A link pushes on the forked crank of a locking air clamp; this pin connects them.

- Crank fork: 24.8 mm wide overall, with a 15.2 mm slot. The pin is fixed in both hardened cheeks, and their seats are bored to suit it.
- Link: 15 mm wide, in the slot, with a greased bronze bush of 20 mm bore. It must turn freely on the pin.
- Bearing flanges stand 0.1 mm from the fork on both sides, so nothing may project.
- Load from the link: 14 kN while moving, 60 kN standing still.
- The bearing surface must survive assembly unmarked, and the pin must find its own position.
- Quantity: 3,000 a year.

The bush needs a hard, smooth journal, so the pin is turned in 100Cr6, hardened and ground. The journal is 19.97 mm, which leaves 0.03 mm of play.

A straight pin would have to drag its journal through a tight seat. This one is 18 mm in the left cheek and 20.5 mm in the right, each 0.04 mm tight. It goes in from the right, so the journal passes the right seat with room to spare, and its shoulder stops on the left cheek. Short cones lead the pin into both seats.

At 24.6 mm long it stays 0.1 mm inside each face of the fork. With 60 kN spread over the bush, the middle bends with about 186 N m, or 240 MPa. Each cheek holds about 4.2 mm of full diameter, so the smaller seat bears 30,000 / (18 × 4.2) = 400 MPa, which the hardened parts can take.

The part in FreeCAD (millimetres):

```python
"""Crank pin."""

import FreeCAD as App
import Part
from FreeCAD import Vector

LEAD = 0.5  # length of the cone that leads into each seat
PIN_D = 20
PIN_PLAY = 0.03
SIDE_PLAY = 0.1
LINK_T = 15
CRANK_PIN_STEPS = (18, PIN_D - PIN_PLAY, 20.5)
LEVER_W = 24.8
LEVER_SLOT_W = LINK_T + 2 * SIDE_PLAY
CRANK_PIN_L = LEVER_W - 2 * SIDE_PLAY


def turned(*profile):
    """A solid of revolution about z through (diameter, z)."""
    points = [Vector(d / 2, 0, z) for d, z in profile]
    face = Part.Face(Part.makePolygon(points + points[:1]))
    return face.revolve(Vector(0, 0, 0), Vector(0, 0, 1), 360)


def stepped(steps, slot, width):
    """The profile of a pin across a fork; a short cone leads into each seat."""
    left, journal, right = steps
    return [(left - 0.5, -width / 2), (left, LEAD - width / 2), (left, -slot / 2), (journal, -slot / 2), (journal, slot / 2), (right, slot / 2 + LEAD), (right, width / 2)]


CRANK_PIN_PROFILE = stepped(CRANK_PIN_STEPS, LEVER_SLOT_W, CRANK_PIN_L)

result = turned((0, -CRANK_PIN_L / 2), *CRANK_PIN_PROFILE, (0, CRANK_PIN_L / 2))
Part.show(result)
```
